Design the support for a horizontal tube heater, a steel cylinder of 380 mm diameter. Two supports stand 1 m apart under it. Heater and quartz tube weigh about 80 kg together (an estimate), so each support takes 400 N.

All heights are below the heater's axis:
- **Jack bolts:** two upright M8 bolts, 170 mm to each side, with a nut under and a nut over the support. Their tips are at 173 mm, and the lock nuts on the deck reach up to 224 mm. The heater must adjust by 6.5 mm sideways and in height.
- **Strap:** a 20 mm wide steel strap holds the heater down with an M5 screw at 203 mm to each side. Its feet hang at 189 mm and need 1 mm to pull tight.
- **Pin:** at the gas end, a 6 mm pin stands 15 mm out of the heater's lowest point and must be held. At the other end the heater slides as it grows.

It's dry and warm there. One design should serve both ends, 40 pieces a year.

One upright plate can be bed, bolt ears and strap anchor at once. It is plasma cut from 20 mm 6061-T6, as wide as the strap. The slots, threads and pin hole are then milled from below in one set-up.

- **Bed:** an arc of 190 mm radius over about 78°, so the thin shell lies on a surface and can't roll off.
- **Ears:** 20 mm high, with their tops 190 mm below the axis. That leaves the strap its 1 mm of pull. The M5 threads go right through.
- **Slots:** 22 × 9 mm, long across the heater, for 6.5 mm each way. The nuts set the height.
- **Pin hole:** 6.6 mm at the lowest point. It locates the heater at the gas end and stays empty at the other, where the shell can slide.

The most heavily stressed section is at this hole, 20 mm high and 13.4 mm wide. With all the load there, 200 N × 170 mm / 893 mm³ = 38 MPa, far below the alloy's yield.

The part in OpenSCAD (millimetres):

```openscad
// Heater cradle. x runs along the heater; z = 0 is the cradle's underside, 210 below the heater's axis.
// AXIS_Z and CRADLE_Z are heights over the floor.

$fn = 96;

SIDES = [-1, 1];
AXIS_Z = 1028;
CLEAR = [[3, 3.4], [4, 4.5], [5, 5.5], [6, 6.6], [8, 9], [10, 11]];
BOLT_Y = 170;
SHELL_R = 190;
CRADLE_T = 20;
CRADLE_Z = 818;
CRADLE_EAR = 20;
CRADLE_W = 426;
STRAP_Y = 203;
DOWEL_D = 6;  // the pin that fixes the shell at the gas end; at the other end the shell slides as it grows
eps = 0.1;

module bore(d, start, end) {
    translate([0, 0, start - eps])
        cylinder(d = d, h = end - start + 2 * eps);
}

// A slot along y, with its overall length.
module slot(length, width, start, end) {
    hull()
        for (side = SIDES)
            translate([0, side * (length - width) / 2, 0])
                bore(width, start, end);
}

module cradle_outline() {
    half = [
        [CRADLE_W / 2, 0],
        [CRADLE_W / 2, CRADLE_EAR],
        [BOLT_Y - 28, CRADLE_EAR],
        [BOLT_Y - 40, 62]
    ];
    // outer corners have a radius of 3, inner corners 4
    offset(r = 3) offset(delta = -3)
        offset(r = -4) offset(delta = 4)
            polygon(concat(half, [for (i = [3:-1:0]) [-half[i][0], half[i][1]]]));
}

module cradle_blank() {
    rotate([90, 0, 90])
        linear_extrude(CRADLE_T, center = true)
            difference() {
                cradle_outline();
                translate([0, AXIS_Z - CRADLE_Z])
                    circle(SHELL_R, $fn = 720);
            }
}

module heater_cradle() {
    difference() {
        cradle_blank();
        for (side = SIDES) {
            translate([0, side * BOLT_Y, 0])
                slot(lookup(8, CLEAR) + 13, lookup(8, CLEAR), 0, CRADLE_EAR);  // 6.5 of adjustment each way
            // tapped holes for the strap have the thread's diameter
            translate([0, side * STRAP_Y, 0])
                bore(5, 0, CRADLE_EAR);
        }
        bore(lookup(DOWEL_D, CLEAR), 0, CRADLE_EAR + 1);
    }
}

heater_cradle();
```
